This piece holds a surgical needle at the end of a robot's linkage. Heights are along the needle's axis, from the lower pivot.

- Two pivots cross that axis at heights 0 and 42. At each, links stand on both sides with their inner faces 29 apart, with a 1 mm shim ring on each side.
- Pivot pins are 3 mm and reach 4.8 into this piece from either side. They must be locked from the front.
- Needle handle: 5.48 mm, 101.5 long above an 8.5 mm collar. It goes in from below. The tip is 45.5 below the collar's upper face and must lie at −50.
- Insertion pushes the needle up with 10 N.
- The needle is changed with a hand key.
- Two a year, used in a dry laboratory.

The 10 N of insertion should not hang on screw friction. The underside therefore lies at −4.5, where the needle's collar bears against it and puts the tip at −50. Two M3 set screws at heights 6 and 12 only keep the handle from dropping or turning.

I mill the clamp from 7075 and profile it from the side. The body is 14 mm wide. At each pivot a 9 mm boss runs 27 mm across, which leaves just the shims' 1 mm to the links. The pins reach in to 8.7 mm from the axis, well clear of the handle, and M2 set screws lock them from the front.

The handle's bore is reamed 5.5 mm in one pass from end to end. It is closed up to height 18, which guides 22.5 mm of the handle. Above that the front is cut away, and the handle lies in an open groove.

CAD program (build123d, mm):

```python
"""Tool clamp."""

from math import cos, radians, sin
from types import SimpleNamespace
from build123d import *

X, Y, Z = Vector(1, 0, 0), Vector(0, 1, 0), Vector(0, 0, 1)
SIDES = (-1, 1)
CUT = Mode.SUBTRACT
ON_BASE = (Align.CENTER, Align.CENTER, Align.MIN)
BELOW = (Align.CENTER, Align.CENTER, Align.MAX)
LEAD = 0.3  # lead-in chamfer of seats and shaft ends


def facing(way, *points):
    """Places at these points whose z looks along way: the mouths of holes, the seats of screws."""
    return [Location(Plane(point, z_dir=way)) for point in points]


def down(places, depth):
    return [place * Pos(0, 0, -depth) for place in places]


def behind(places, depth):
    """The same holes, seen from their other end."""
    return [place * Rot(180, 0, 0) for place in down(places, depth)]


def both(size):
    return (-size, size)


def block(xs, ys, zs, mode=Mode.ADD, radius=0, about=Axis.Z):
    """A box between these limits, with its edges along one axis rounded."""
    (x0, x1), (y0, y1), (z0, z1) = sorted(xs), sorted(ys), sorted(zs)
    box = Solid.make_box(x1 - x0, y1 - y0, z1 - z0, Plane((x0, y0, z0)))
    add(box.fillet(radius, box.edges().filter_by(about)) if radius else box, mode=mode)


def boss(places, d, height):
    with Locations(*places):
        Cylinder(d / 2, height, align=ON_BASE)


def hole(places, d, depth, lead=0):
    with Locations(*places):
        Cylinder(d / 2, depth, align=BELOW, mode=CUT)
        if lead:
            Cone(d / 2, d / 2 + lead, lead, align=BELOW, mode=CUT)


def seat(places, d, depth, lead=LEAD):
    """A reamed through hole with a lead-in at both mouths."""
    hole(places, d, depth, lead)
    hole(behind(places, depth), d, lead, lead)


EYE_HALF = 7.5
FEET = 35
CRANK = 55
RISE = 42
MOTOR_ARM = 33
EYE_D_IN = 9
CHEEK, GAP = 3, 1
NARROW = 9.5
WIDE = NARROW + GAP + CHEEK
PIN_D = 3
PIN_GRIP = 4.8
PIN_SCREW = 2
ROD_Y, ROD_HALF = -8.5, 5  # middle and half width of the lugs that the drive rod grips
CLAMP_X, CLAMP_Y, CLAMP_WINDOW = (-12, 6.5), 7, (18, 37)
HANDLE_D = 5.5
CLAMP_SCREWS = facing(X, *[(CLAMP_X[1], 0, z) for z in (6, 12)])
FRAME_Z = -EYE_D_IN / 2, RISE + EYE_D_IN / 2


def pivot(inner, outers, x, z, half, key, y=0):
    """A hinge of the linkage: the inner link holds two pins, each under a set screw that is turned from the direction key.
    Each pin's head clamps its inner rings and their shims against the inner link, which locates the outer links sideways."""
    key = Vector(cos(radians(key)), 0, sin(radians(key)))
    mouths = lambda out: [facing(side * Y, (x, y + side * out, z))[0] for side in SIDES]
    faces = [mouths(half + (k + 1) * (GAP + CHEEK)) for k in range(len(outers))]
    screws = facing(key, *[Vector(x, y + side * (half - PIN_GRIP / 2), z) + key * EYE_D_IN / 2 for side in SIDES])
    return SimpleNamespace(inner=inner, outers=outers, at=(x, y, z), half=half, mouths=mouths(half), faces=faces, screws=screws)


PIVOTS = {
    "front foot": pivot("slider", ["front crank"], 0, 0, NARROW, 110),
    "rear foot": pivot("slider", ["rear crank"], -FEET, 0, NARROW, 110),
    "arm tip": pivot("motor arm", ["drive rod"], MOTOR_ARM, 0, ROD_HALF, 0, ROD_Y),
    "crank lug": pivot("rear crank", ["drive rod"], MOTOR_ARM, 0, ROD_HALF, -90, ROD_Y),
    "crank top": pivot("rear crank", ["coupler"], CRANK, 0, WIDE, 90),
    "nose": pivot("bar", ["beam"], 0, 0, EYE_HALF, 0),
    "middle": pivot("guide link", ["front crank", "coupler"], 0, 0, NARROW, 0),
    "guide top": pivot("guide link", ["top link"], 0, RISE, WIDE, 0),
    "head foot": pivot("tool head", ["coupler"], 0, 0, WIDE, 0),
    "head top": pivot("tool head", ["top link"], 0, RISE, WIDE, 0),
}


def pin_holes(*names):
    """The reamed hole across an inner link, and the threads of its two set screws."""
    for name in names:
        seat(PIVOTS[name].mouths[:1], PIN_D, 2 * PIVOTS[name].half, 0.2)
        hole(PIVOTS[name].screws, PIN_SCREW, EYE_D_IN / 2)


with BuildPart() as clamp:
    block(CLAMP_X, both(CLAMP_Y), FRAME_Z, radius=2, about=Axis.Y)
    boss(facing(Y, (0, -WIDE, 0), (0, -WIDE, RISE)), EYE_D_IN, 2 * WIDE)
    block((0, CLAMP_X[1]), both(CLAMP_Y), CLAMP_WINDOW, CUT)  # from here up the handle lies in an open groove
    block((0, CLAMP_X[1]), both(3.5), (CLAMP_WINDOW[1], FRAME_Z[1]), CUT)
    seat(facing(Z, (0, 0, FRAME_Z[1])), HANDLE_D, FRAME_Z[1] - FRAME_Z[0])
    hole(CLAMP_SCREWS, 3, CLAMP_X[1])
    pin_holes("head foot", "head top")

result = clamp.part
```
